The front half of the long equipment lid on a small delta aircraft. Staff lift the lid off between flights; it leaves aft and upward at 40°.

Stations from the nose, offsets from the centreline, heights from the wing's chord plane:

- Recess in the body: arched front at about station 102, half width 46 at 137, 58 at 232 and 54 at 300. It is 1.1 mm deep. The lid finishes flush with a crown 29.5 high at station 100 and 43 at 280.
- Body ledge under the front edge: its underside is 2.1 mm below the skin and its free edge is at station 105.5. It must hold the lid's front down, within the 18 mm between two ribs.
- Rear half of the lid: glued on at station 320, with two 1.75 mm pins at offsets ±15, 3.6 mm below the skin, entering 9 mm. A sprung latch holds its rear end down, and its stringers then stop against the body's edge, so that the lid can't slide aft.
- Battery below: offsets ±17.5, stations 112 to 188, with its strap up to height 23.
- Cooling air for the electronics enters through this piece.
- Light; 100 a year.

A large, light cover that is handled daily needs more than a bare skin. It is foaming PLA, 1 mm thick, with two stringers at offsets ±15, 5 mm deep with the skin, and a former at the joint. It prints standing on the joint face, 218 mm from there to its front edge.

A tongue 14 mm wide slants forward at 40°, the direction in which the lid moves, and reaches about 5 mm under the ledge. It holds the front edge down without a fastener, as long as the latch on the rear half keeps the lid from sliding. The lower rim has a 0.5 mm chamfer to find the recess.

Air enters through two oval scoops, 29 × 49 mm, centred at offset 36 and station 186, beside the battery. Three vanes, 1.4 mm thick, divide each. The scoop floors end in gables, and the cups under the skin slope at their lower ends in the print, so neither needs support. There are also two shallow three-cornered recesses and a 6 mm hole on the left.

The model, in CadQuery:

```python
"""Front lid. x is the offset, positive to the right; y = -station, so forward is positive; z is the height above the wing's chord plane."""

import math
import cadquery as cq

PLATE = 1.0  # the lid's skin, former and stringers, and the body's ledge
GLUE = 0.1  # gap between the lid and the body's ledge
LEAD_IN = 0.4  # chamfer on pin bores
FAR = 70  # above and below everything
BODY_ROWS = [(0, 3, 2, 0), (40, 32, 19, 0), (100, 51, 29.5, 0), (160, 63.5, 36, 100), (220, 71.5, 40.5, 310),
             (280, 75, 43, 640), (350, 77, 44, 860), (420, 75, 42, 900), (520, 67, 34, 650), (630, 54, 19, 210)]
NOSE_JOINT, MID_JOINT, TAIL_JOINT = 96, 320, 520  # stations of the print joints
FIN_WEB = 70  # offset of the web under each fin
HALF_SPAN, TIP_LEADING, TIP_TRAILING = 340, 519.5, 601
LEADING_SWEEP, TRAILING_SWEEP = 43, 4.8
THICKNESS, BLUNT = 0.10, 1.2  # NACA 0010 with a blunt trailing edge
PIN_LENGTH = 18
PIN_BORE = 2.0
PIN_BOSS = 5
LID_SIDE = [(36, 90), (46, 137), (53.5, 178), (58, 232), (54, 300), (47, 350), (41.5, 400), (38, 460), (35, 524)]
LID_ARCH = [(0, 102), (12, 104), (24, 111), (36, 122.5), (46, 137), (62, 172)]
LEDGE, LID_LIFT = 3.5, 40  # the lid leaves its ledge aft and upward at this angle
STRINGER, STRINGER_DEEP, TONGUE_WIDE, TONGUE_LONG = 15, 5, 14, 8
VENT_AT, VENT_WIDE, VENT_LONG, VENT_TOE, VENT_RAMP = (36, 186), 29, 49, 5, 10
VANE_PITCH, VANE_THICK = 7.8, 1.4
VENT_FLOOR_END = 15  # behind the vent's middle
RECESS, RECESS_BULGE, RECESS_DEEP = [(21, 120), (21, 145), (39, 142.5)], (31, 129), 6
LID_HOLE = (-31, 269.5, 6)  # offset, station, bore

# A fair curve through the rows. Widths and heights are faired as squares, which rounds the nose.
BODY_CURVE = cq.Edge.makeSpline([cq.Vector(w * w, c * c, f) for _, w, c, f in BODY_ROWS],
                                parameters=[row[0] for row in BODY_ROWS])


def leading_edge(x):
    return TIP_LEADING - (HALF_SPAN - abs(x)) * math.tan(math.radians(LEADING_SWEEP))


def trailing_edge(x):
    return TIP_TRAILING + (HALF_SPAN - abs(x)) * math.tan(math.radians(TRAILING_SWEEP))


def airfoil(u, thick):
    """Half the thickness of a NACA four-digit section at the share u of its chord."""
    return 5 * thick * (0.2969 * math.sqrt(u) - 0.126 * u - 0.3516 * u**2 + 0.2843 * u**3 - 0.1036 * u**4) + u * BLUNT / 2


def height_squared(x, s):
    """The square of the upper skin's height; negative outside the outline."""
    wide, crown, fairing = BODY_CURVE.positionAt(s, mode="parameter").toTuple()
    chord = trailing_edge(x) - leading_edge(x)
    u = (s - leading_edge(x)) / chord
    wing = airfoil(u, THICKNESS * chord) ** 2 if u > 0 else 1.1019 * (THICKNESS * chord) ** 2 * u
    body = crown * (wide - x * x) / (wide + x * x)
    fillet_in = max(fairing - abs(wing - body), 0) ** 3 / (6 * max(fairing, 1) ** 2)
    return max(wing, body) + fillet_in


def height(x, s):
    return math.sqrt(max(height_squared(x, s), 0))


def normal(x, s, step=0.01):
    return cq.Vector(height_squared(x - step, s) - height_squared(x + step, s),
                     height_squared(x, s + step) - height_squared(x, s - step), 4 * step * height(x, s)).normalized()


def skin_point(x, s, depth=0):
    """The point that lies depth under the skin, within the section at its station."""
    out = normal(x, s)
    within = cq.Vector(out.x, 0, out.z)
    return cq.Vector(x, -s, height(x, s)) - within * (depth / within.dot(within))


def on_skin(x, s):
    """The plane that touches the upper skin; its y points forward."""
    return cq.Plane(skin_point(x, s), cq.Vector(0, 1, 0).cross(normal(x, s)), normal(x, s))


def steps(first, last, count):
    return [first + (last - first) * k / count for k in range(count + 1)]


def curve(points):
    return cq.Edge.makeSpline(points, parameters=list(range(len(points))))


def ring(upper, lower):
    """A section of two curves that run the same way, closed by a straight line at each end."""
    return cq.Wire.assembleEdges([curve(upper), cq.Edge.makeLine(upper[-1], lower[-1]),
                                  curve(lower[::-1]), cq.Edge.makeLine(lower[0], upper[0])])


def deck(depth):
    """All that lies more than depth under the skin, along the lid."""
    sections = []
    for s in steps(NOSE_JOINT - 10, TAIL_JOINT + 16, 18):
        reach = 0.88 * math.sqrt(BODY_CURVE.positionAt(s, mode="parameter").x)
        top = [skin_point(x, s, depth) for x in steps(-reach, reach, 14)]
        sections.append(ring(top, [cq.Vector(p.x, p.y, -FAR / 2) for p in (top[0], top[-1])]))
    return cq.Workplane(obj=cq.Solid.makeLoft(sections))


SIDES = (1, -1)  # right, left
LID_WAY = cq.Vector(0, -math.cos(math.radians(LID_LIFT)), math.sin(math.radians(LID_LIFT)))
LID_PINS = [(side * STRINGER, round(height(STRINGER, MID_JOINT) - 3.6, 1)) for side in SIDES]


def in_plan(points):
    return [(x, -s) for x, s in points]


def block(x0, x1, s0, s1):
    return cq.Workplane("XY", origin=(x0, -s1, 0)).box(x1 - x0, s1 - s0, FAR, centered=False)


def both_sides(shape):
    return shape.mirror("YZ", union=True)


def together(parts):
    """The solids of several parts on one workplane."""
    return cq.Workplane("XY").newObject([solid for part in parts for solid in part.solids().vals()])


def turned_pin(at, profile):
    """A profile of (radius, distance forward of the joint), turned about a pin's axis."""
    x, z = at
    return (
        cq.Workplane("XY", origin=(x, -MID_JOINT, z))
        .polyline(profile).close()
        .revolve(360, (0, 0, 0), (0, -1, 0))
    )


def pin_boss(at):
    """The boss for half a pin. It runs out in a cone, which prints without support."""
    return turned_pin(at, [(0, 0), (PIN_BOSS / 2, 0), (PIN_BOSS / 2, PIN_LENGTH / 2 + 1),
                           (0.15, PIN_LENGTH / 2 + 4), (0, PIN_LENGTH / 2 + 4)])


def pin_hole(at):
    """The bore for a pin on both sides of a joint face, with a lead-in at each mouth."""
    radius, deep = PIN_BORE / 2, PIN_LENGTH / 2 + 0.5
    return turned_pin(at, [(0, -deep), (radius, -deep), (radius, -LEAD_IN), (radius + LEAD_IN, 0),
                           (radius, LEAD_IN), (radius, deep), (0, deep)])


def bay():
    """The room between the lid's sides."""
    right = in_plan(LID_SIDE)
    left = [(-x, y) for x, y in right[::-1]]
    return (
        cq.Workplane("XY")
        .spline(right)
        .lineTo(*left[0])
        .spline(left[1:], includeCurrent=True)
        .close()
        .extrude(FAR)
    )


def hatch():
    """The lid's outline: the bay behind its arched front, up to the joint."""
    return (
        cq.Workplane("XY")
        .spline(in_plan([(-x, s) for x, s in LID_ARCH[:0:-1]] + LID_ARCH))
        .lineTo(FIN_WEB, -MID_JOINT)
        .lineTo(-FIN_WEB, -MID_JOINT)
        .close()
        .extrude(FAR)
        .intersect(bay())
    )


def above(plane, sunk=0):
    """The room above a plane that is sunk along its normal."""
    return (
        cq.Workplane(plane)
        .box(6 * FAR, 6 * FAR, 6 * FAR, centered=(True, True, False))
        .translate(plane.zDir * -sunk)
    )


def tipped(plane, angle, forward=0):
    """The plane moved along its y and turned about its own x (positive: lower toward the tail)."""
    turned = plane.rotated((angle, 0, 0))
    return cq.Plane(plane.toWorldCoords((0, forward, 0)), turned.xDir, turned.zDir)


def vent():
    """The right air inlet: the cup under the skin, and the scoop between its three vanes. The floor ends in gables, short of the rear lip."""
    face = on_skin(*VENT_AT).rotated((0, 0, VENT_TOE))
    floor, sunk = tipped(face, VENT_RAMP, VENT_LONG / 2), 0.6
    mouth = tipped(face, -42, -VENT_LONG / 2)
    base = cq.Plane(face.origin - face.zDir * (VENT_WIDE / 2), face.xDir, face.zDir)
    cup = (
        cq.Workplane(base)
        .ellipse(VENT_WIDE / 2 + PLATE, VENT_LONG / 2 + PLATE)
        .extrude(VENT_WIDE)
        .intersect(above(floor, sunk + PLATE))
        .intersect(above(mouth))
    )
    gables = [(k * VANE_PITCH / 2, -VENT_FLOOR_END + k % 2 * 5) for k in range(-4, 5)]
    ramp = (
        cq.Workplane(base)
        .polyline(gables + [(2 * VANE_PITCH, VENT_LONG), (-2 * VANE_PITCH, VENT_LONG)]).close()
        .extrude(VENT_WIDE)
        .cut(above(floor, sunk))
    )
    vanes = cq.Workplane(base).rarray(VANE_PITCH, 1, 3, 1).rect(VANE_THICK, FAR).extrude(VENT_WIDE)
    scoop = (
        cq.Workplane(base)
        .ellipse(VENT_WIDE / 2, VENT_LONG / 2)
        .extrude(VENT_WIDE)
        .cut(vanes)
        .cut(ramp)
    )
    return cup, scoop


def recess():
    """The right three-cornered recess: the cup under the skin, and the hollow, deepest at its inner rear corner."""
    (xa, sa), (xb, sb), (xc, sc) = RECESS
    a, b, c = [skin_point(x, s) - cq.Vector(0, 0, deep) for (x, s), deep in zip(RECESS, (1, RECESS_DEEP, 1))]
    floor = cq.Plane(a, b - a, (b - a).cross(c - a))
    pa, pb, pc, bulge = in_plan(RECESS + [RECESS_BULGE])
    outline = (
        cq.Sketch()
        .segment(pa, pb)
        .segment(pb, pc)
        .arc(pc, bulge, pa)
        .assemble()
        .vertices()
        .fillet(0.8)
    )
    hollow = cq.Workplane("XY").placeSketch(outline).extrude(FAR).intersect(above(floor))
    cup = (
        cq.Workplane("XY")
        .polyline(in_plan([(xa - 1, sa - 1), (xb - 1, sb + 11), (xc + 1, sb + 11), (xc + 1, sc - 1),
                           (RECESS_BULGE[0] + 1, RECESS_BULGE[1] - 2)])).close()
        .extrude(FAR)
        .intersect(above(floor, PLATE))
        .intersect(above(tipped(on_skin((xb + xc) / 2, sb + 9), -42)))
    )
    return cup, hollow


def lid_half(cups):
    """The front length of the lid, with a former, two stringers and two pins at the joint."""
    ribs = (
        block(-44, 44, MID_JOINT - PLATE, MID_JOINT + PLATE)
        .union(both_sides(block(STRINGER - PLATE / 2, STRINGER + PLATE / 2, 122, TAIL_JOINT)))
        .cut(deck(STRINGER_DEEP))
        .union(together([pin_boss(at) for at in LID_PINS]))
    )
    under = deck(PLATE).cut(together([ribs, *cups]))
    x, s, bore = LID_HOLE
    return (
        hatch()
        .intersect(deck(0))
        .cut(under)
        .cut(together([pin_hole(at) for at in LID_PINS]))
        .cut(cq.Workplane("XY", origin=(x, -s, 0)).circle(bore / 2).extrude(FAR))
    )


(vent_cup, scoop), (recess_cup, hollow) = vent(), recess()
edge, half = LID_ARCH[0][1] + LEDGE + 1, TONGUE_WIDE / 2
ledge = height(half, edge) - 2 * PLATE - GLUE
tongue = (  # slants forward under the front ledge
    cq.Workplane("YZ", origin=(-half, 0, 0))
    .polyline([(run * LID_WAY.y - edge, run * LID_WAY.z + ledge - drop)
               for run, drop in ((-TONGUE_LONG, 0), (-TONGUE_LONG, 2), (1.5 - TONGUE_LONG, 3.2), (16, 3.2), (16, 0))])
    .close()
    .extrude(TONGUE_WIDE)
)

lid = lid_half([tongue, both_sides(vent_cup), both_sides(recess_cup)])
rim = [face for face in lid.faces("%EXTRUSION").vals() if face.BoundingBox().DiagonalLength > FAR]
lower_edges = [min(sorted(face.Edges(), key=lambda e: e.Length())[-2:], key=lambda e: e.Center().z) for face in rim]
lid = lid.newObject(lower_edges).chamfer(PLATE / 2)  # leads the lid into its recess
lid = lid.union(tongue.cut(above(cq.Plane((0, 0, ledge - PLATE)))))  # its tip reaches ahead of the lid's edge
lid = lid.cut(both_sides(scoop)).cut(both_sides(hollow))

result = lid
```
